At the back of the cabin, a 6 mm wall sheet in an 8 mm wide rubber channel needs an upright edge on each side. Design that upright. It stands between a lower beam and an upper one, whose facing sides are 755 mm apart; both are 45 mm deep front to back. One side of it lies against the corner post. The sheet's visible edge is 45 mm from that post, and the channel needs 14.5 mm of depth beyond it, on the middle of the frame's depth.

The sheet rests on the lower beam, so the upright carries no weight. Allow for someone leaning on the wall with 300 N, shared by two uprights. It goes in after the lower beam and before the upper one. 40 a year.

This is a plain length of 45 x 45 slotted profile in 6063-T6, sawn square to 755 mm. Its width fills the space between post and sheet, and its own slot, 8.2 mm wide and 14.5 mm deep on the centreline, takes the rubber channel directly.

I leave it without holes or threads. The slot on the outside accepts nuts for plates that tie it to the beams, so it needs no jig and can't be fitted upside down.

Its share of the leaning load, 150 N spread over the height, bends it with 150 × 755 ÷ 8 = 14 N m. On 14.4 cm⁴ that is about 2 MPa. A smaller section would be strong enough, but it would leave a gap beside the post.

CAD program (FreeCAD, mm):

```python
"""Rear stile."""

import FreeCAD as App
import Part
from FreeCAD import Vector

CORE = {2: 1.6, 3: 2.5, 4: 3.3, 5: 4.2, 6: 5, 8: 6.8, 10: 8.5, 20: 18.5}  # tap drills
P = 45  # profile with 8 mm slots and M8 cores, anodised as sold
SLOT, SLOT_LIP, SLOT_DEPTH, SLOT_SKIN, SLOT_WIDE = 8.2, 4.5, 14.5, 2, 26
TABLE, TABLE_THICK = 900, 10
BEAM_TOP, MID_TOP = TABLE - TABLE_THICK, 1735
REAR_STILE = MID_TOP - 2 * P - BEAM_TOP


def profile(length):
    """Slotted profile, 45 along x and 45 along y."""
    face, wide, floor = P / 2, SLOT_WIDE / 2, P / 2 - SLOT_DEPTH
    room = [(face - SLOT_SKIN, wide), (wide + 2.2, wide), (floor, floor - 2.2)]
    lip = [(face + 1, SLOT / 2), (face - SLOT_LIP, SLOT / 2), (face - SLOT_LIP, 7), (face - SLOT_SKIN, 7)]
    half = lip + room
    points = [Vector(x, y, 0) for x, y in half + [(x, -y) for x, y in half[::-1]]]
    slot = Part.Face(Part.makePolygon(points + points[:1])).extrude(Vector(0, 0, length))

    bar = Part.makeBox(P, P, length, Vector(-face, -face, 0))
    bar = bar.makeFillet(2, [e for e in bar.Edges if e.BoundBox.ZLength > length / 2])

    cuts = [slot.rotated(Vector(0, 0, 0), Vector(0, 0, 1), angle) for angle in (0, 90, 180, 270)]
    cuts.append(Part.makeCylinder(CORE[8] / 2, length))
    corner = (P - 9.5) / 2
    for x in (-corner, corner):
        for y in (-corner, corner):
            cuts.append(Part.makeBox(5.5, 5.5, length, Vector(x - 5.5 / 2, y - 5.5 / 2, 0)))
    return bar.cut(cuts)


result = profile(REAR_STILE)
Part.show(result)
```
